An arm trainer for paralysed patients carries each forearm, about 4 kg, in an open tray that swings on a pivot. From the pivot's axis, at the tray's middle line, a steel tongue 30 mm wide supports the floor from 41 below. Two M4 screws come down into it 30 and 86 toward the elbow, through straps and floor.

A steel cheek outside one wall, 47.5 from the middle and leaning out 3 degrees, takes a 4 mm rivet at the axis, 15 below it. On the left arm that cheek is on the left, on the right arm on the right. The hand reaches forward to a grip 110 ahead of the axis. The tray must have no hard edge under the elbow, and is wiped after each patient. The machines need 300 a year.

Steel below takes the weight, so the tray itself can be a light shell. I form it from ABS with a 3 mm wall, then mill and drill it.

It runs from 21 mm ahead of the axis to 151 mm behind, 95 mm wide at the rim and 41 mm deep. The front is cut open so that the wrist passes freely to the grip. At the elbow the sheet is formed with a closed end, whose corners are rounded to 40 mm, and 18 mm radii join walls and floor, which suits both the arm and the drawing of the sheet. The walls' draft of 3 degrees matches the cheek, so they meet flat.

The tray is symmetrical and has the 4.1 mm rivet hole in both walls. One shape then serves left and right, with one tool and one jig for all 300. Two 4.5 mm holes in the floor pass the strap screws. Each side also has a window, 67 x 24 mm with 10 mm corners.

The end wall can't keep its height. It is formed 264 mm behind the grip, but an adult's elbow lies about 290 to 390 mm behind it, so the forearm would rest on a hard 3 mm rim, 38 mm above the floor. I therefore mill the end down to 35 mm below the rim, from 125 mm behind the axis and right across. A cut 80 mm wide would leave pointed stubs of the rounded corners beside the arm. What remains is a lip 3 mm above the floor. The edges of the cut are rounded by 1 mm, which isn't drawn. The windows end 100 mm behind the axis, so that 25 mm of whole side wall stands before the cut.

The lip needs a soft cover. I ask the pad's designer for closed-cell foam 5 mm thick that runs out to 166 mm behind the axis, 15 mm past the lip. Behind the rear strap it must be 100 mm wide, to turn up over the cut's corners, and hook-and-loop tape must hold it to the floor there. Without this pad the edge would still be hard, so the tray must not be used without it.

CAD program (build123d, mm):

```python
"""Trough."""

from functools import cache
from math import acos, radians, sin, tan
from build123d import *

SIDES = LEFT, RIGHT = -1, 1
CLEAR = {3: 3.4, 4: 4.5, 5: 5.5, 6: 6.6, 8: 9, 10: 11}  # ISO 273 clearance holes
RIVET_HOLE = 4.1
CUT = Mode.SUBTRACT
WALL = 3
LEAD = 8
BRACKET_T = 6
TROUGH_FROM, TROUGH_TO, TROUGH_W, TROUGH_H, TROUGH_Y, TROUGH_END_R, TROUGH_R, TROUGH_DRAFT = -21, 157, 95, 41, 55, 40, 18, 3
TROUGH_WINDOW, ELBOW_CUT, WINDOW_R = (33, 100, -31, -7), (125, 200, -35, 50), 10  # the cut's edges are rounded by 1, which isn't drawn
CHEEK_SCREW_Z = -15
ARM_STRAP_X = (30, 86)


def moved_in(corners, by, closed=True):
    """Corners (x, y, radius) with every side moved to its left."""
    points, out = [Vector(*c[:2]) for c in corners], []
    for k, p in enumerate(points):
        before = (p - points[k - 1]).normalized() if closed or k else None
        after = (points[(k + 1) % len(points)] - p).normalized() if closed or k < len(points) - 1 else before
        before = after if before is None else before
        mitre = Vector(-before.Y - after.Y, before.X + after.X) / (1 + before.dot(after))
        radius = corners[k][2] - (by if before.cross(after).Z > 0 else -by) if corners[k][2:] else 0
        out.append(((p + mitre * by).X, (p + mitre * by).Y, *([radius] if radius > 0 else [])))
    return out


def outline(corners, plane=Plane.XY, inset=0):
    """A face from corners (x, y) or (x, y, radius), facing along the plane's normal."""
    if sum(a[0] * b[1] - a[1] * b[0] for a, b in zip(corners, [*corners[1:], corners[0]])) < 0:
        corners = corners[::-1]
    corners = moved_in(corners, inset)
    points, turns, edges = [Vector(*c[:2]) for c in corners], [], []
    for k, p in enumerate(points):
        back, on = (points[k - 1] - p).normalized(), (points[(k + 1) % len(points)] - p).normalized()
        if corners[k][2:]:
            r, half = corners[k][2], acos(back.dot(on)) / 2
            turns.append((p + back * r / tan(half), p + (back + on).normalized() * (r / sin(half) - r), p + on * r / tan(half)))
        else:
            turns.append((p,))
    for turn, following in zip(turns, [*turns[1:], turns[0]]):
        if len(turn) == 3:
            edges.append(Edge.make_three_point_arc(*turn))
        if (following[0] - turn[-1]).length > 1e-6:
            edges.append(Edge.make_line(turn[-1], following[0]))
    return Face(Wire(edges)).transform_shape(plane.reverse_transform)


def oblong(x0, x1, y0, y1, *radius):
    return [(x0, y0, *radius), (x1, y0, *radius), (x1, y1, *radius), (x0, y1, *radius)]


def block(x0, x1, y0, y1, z0, z1):
    return Solid.make_box(x1 - x0, y1 - y0, z1 - z0, Plane((x0, y0, z0)))


def facing(at, way, x=None):
    """A place whose z points along way."""
    return Location(Plane(at, x_dir=x, z_dir=way))


def outward(side, x, y, z):
    """A place at y from the middle on that side, whose z points outward."""
    return facing((x, side * y, z), (0, side, 0), (1, 0, 0))


def drafted(plan, height, draft, edge, inset):
    """A dish below z = 0 and LEAD above it, whose plan holds at z = 0."""
    with BuildPart() as p:
        extrude(-outline(plan, Plane.XY.offset(LEAD), inset - LEAD * tan(radians(draft))), LEAD + height - inset, taper=draft)
        fillet(p.edges().group_by(Axis.Z)[0], edge - inset)
    return p.part


def mirrored(place, side):
    """A hole's place as given (side 1), or mirrored into the opposite wall (side -1)."""
    at, way = place.position, place.z_axis.direction
    return facing((at.X, side * at.Y, at.Z), (way.X, side * way.Y, way.Z))


TROUGH_PLAN = [(TROUGH_FROM - 30, -TROUGH_W / 2, 22), (TROUGH_TO, -TROUGH_W / 2, TROUGH_END_R), (TROUGH_TO, TROUGH_W / 2, TROUGH_END_R), (TROUGH_FROM - 30, TROUGH_W / 2, 22)]
CHEEK_PLACE = Pos(0, TROUGH_Y + TROUGH_W / 2, 0) * Rot(-TROUGH_DRAFT, 0, 0)
CHEEK_RIVET = CHEEK_PLACE * outward(RIGHT, 0, BRACKET_T, CHEEK_SCREW_Z)


def trough_body(inset):
    return drafted(TROUGH_PLAN, TROUGH_H, TROUGH_DRAFT, TROUGH_R, inset)


@cache
def make_trough():
    rivet = Pos(0, -TROUGH_Y, 0) * CHEEK_RIVET
    with BuildPart() as p:
        add(trough_body(0) - trough_body(WALL))
        add(block(TROUGH_FROM, 200, -TROUGH_W, TROUGH_W, -100, 0), mode=Mode.INTERSECT)
        for opening in (TROUGH_WINDOW, ELBOW_CUT):  # the forearm runs out over the low end, on a foam pad
            extrude(outline(oblong(*opening, WINDOW_R), Plane.XZ), TROUGH_W, both=True, mode=CUT)
        for places, d in (([(x, 0, -TROUGH_H) for x in ARM_STRAP_X], CLEAR[4]), ([mirrored(rivet, s) for s in SIDES], RIVET_HOLE)):
            with Locations(*places):
                Hole(d / 2, 3 * WALL)
    return p.part


result = make_trough()
```
